The cleaning pad of a window robot has a wiping face and a side piece that holds it on its carrier. This note is about the side piece. There are two pads a robot, so 200,000 a year.

Heights are from the glass and radii from the pad's axis. The wiping face is 4 mm thick and turns up at its edge, where it ends at z 7 with an outer radius of 70. The two are sewn together there. The carrier is a stiff ring of radius 67.4 up to z 10.4, with an inner collar of radius 54 up to z 15.6. An elastic cord, 2 mm thick, lies at radius 55.1 and z 13.2, and draws the cloth in to the collar.

The robot's underside is at z 18.5 and must not be touched. The side also rubs along window frames and should clean there. Users pull it off its carrier and wash it by machine.

The side meets window frames, so it is the same kind of cloth as a wiping face: microfibre pile, 4 mm thick to match the edge it is sewn to.

It is formed over a last with the carrier's shape. A flat strip would pucker where it turns inward over the ring.

From the seam at z 7 it rises at a radius of 70 mm, then turns in with a 7 mm round. Its top lies at z 17, 1.5 mm below the robot's underside. Inside, the free radius is 66 mm against the carrier's 67.4 mm, so the cloth sits taut.

The mouth has a radius of 54.2 mm, which closes on the carrier's collar. Its lower edge is rounded by 3.9 mm, which leaves the cord its place between cloth and collar.

To go on and off, the mouth must pass the carrier's radius of 67.4 mm, and 67.4 / 54.2 is a stretch of 24%. So the pile needs a knitted backing with elastane that gives at least 30% round the pad and springs back, and the cord is sewn in with a zigzag stitch that gives as much. A plain woven backing gives too little.

The part in CadQuery (millimetres):

```python
"""Pad skirt. Microfibre pile, sewn round the sole; it wraps over the ring, and the elastic in its hem draws it in to the ring's collar."""

import cadquery as cq

PAD_R, PAD_HIGH, PAD_T, PAD_ROUND, PAD_SEAM_Z, PAD_MOUTH_R = 70, 17, 4, 7, 7, 54.2


def bonnet(inset):
    """The pad above its seam as one solid; with an inset, the room inside its cloth."""
    return (
        cq.Workplane("XY", origin=(0, 0, PAD_SEAM_Z))
        .circle(PAD_R - inset)
        .extrude(PAD_HIGH - inset - PAD_SEAM_Z)
        .edges(">Z")
        .fillet(PAD_ROUND - inset)
    )


skirt = (
    bonnet(0)
    .cut(bonnet(PAD_T))
    .faces(">Z")
    .workplane()
    .hole(2 * PAD_MOUTH_R)
)
skirt = (
    skirt.faces("|Z")
    .faces(">Z[-2]")
    .edges(cq.selectors.RadiusNthSelector(0))
    .fillet(PAD_T - 0.1)
)

result = skirt
```
